Our hand-cranked gate valve has a flat case. This piece forms the case's narrow edge: both long sides and the bottom. The top stays open. The datum is the axis of the valve's bore.

- Two flat side plates of 304L close the case, 25 mm apart. They are joined to this piece leak-tight all along.
- The top meets a thick flange at 189 mm above the axis, whose opening is 25 × 198 mm.
- A stop block stands on the inside floor, which must lie 99 mm below the axis.
- The gate's carriage measures 197.4 mm across its guide pins and runs 168 mm up and down between the long sides, which keep it straight.

Inside is high vacuum and outside is air at 1 bar, so the plates are pressed together. The case is baked at 150 °C. Ten a year.

Three strips with welded corners would put two more joints in the vacuum wall, right where the side plates' welds pass. One 304L flat bar, 25 × 4 mm and about 770 mm long, bent to a U, has none.

The inside is 198 mm wide, level with the opening in the top flange. It leaves the carriage's pins 0.3 mm on each side, so the two legs must be parallel after bending. The floor lies 99 mm below the axis and the legs end at 189 mm above it.

The corners have a 12 mm inside radius, three times the thickness, which the bar takes without cracking.

Air presses on at most 60,000 mm² of each side, port included, or 6 kN. Spread along 770 mm of edge, that is 8 N/mm, or 2 MPa in a 4 mm bar. The thickness is there for the welds and for straight guides. The piece is electropolished.

CAD program (OpenSCAD, mm):

```openscad
// Valve rim.

$fn = 96;

CASE_GAP = 25;
CASE_W = 198;
CASE_RIM = 4;
CASE_R = 12;
CASE_TOP = 189;
eps = 0.01;

// Feature: the valve case's outline, round at the bottom corners, up to top
module case_outline(inset, top = CASE_TOP) {
    half = CASE_W / 2 + CASE_RIM - inset;
    r = CASE_R + CASE_RIM - inset;
    hull() {
        for (side = [-1, 1])
            translate([side * (half - r), r - half])
                circle(r);
        translate([-half, 0])
            square([2 * half, top]);
    }
}

module valve_rim() {
    rotate([90, 0, 90])
        linear_extrude(height = CASE_GAP, center = true)
            difference() {
                case_outline(0);
                case_outline(CASE_RIM, CASE_TOP + eps);
            }
}

valve_rim();
```
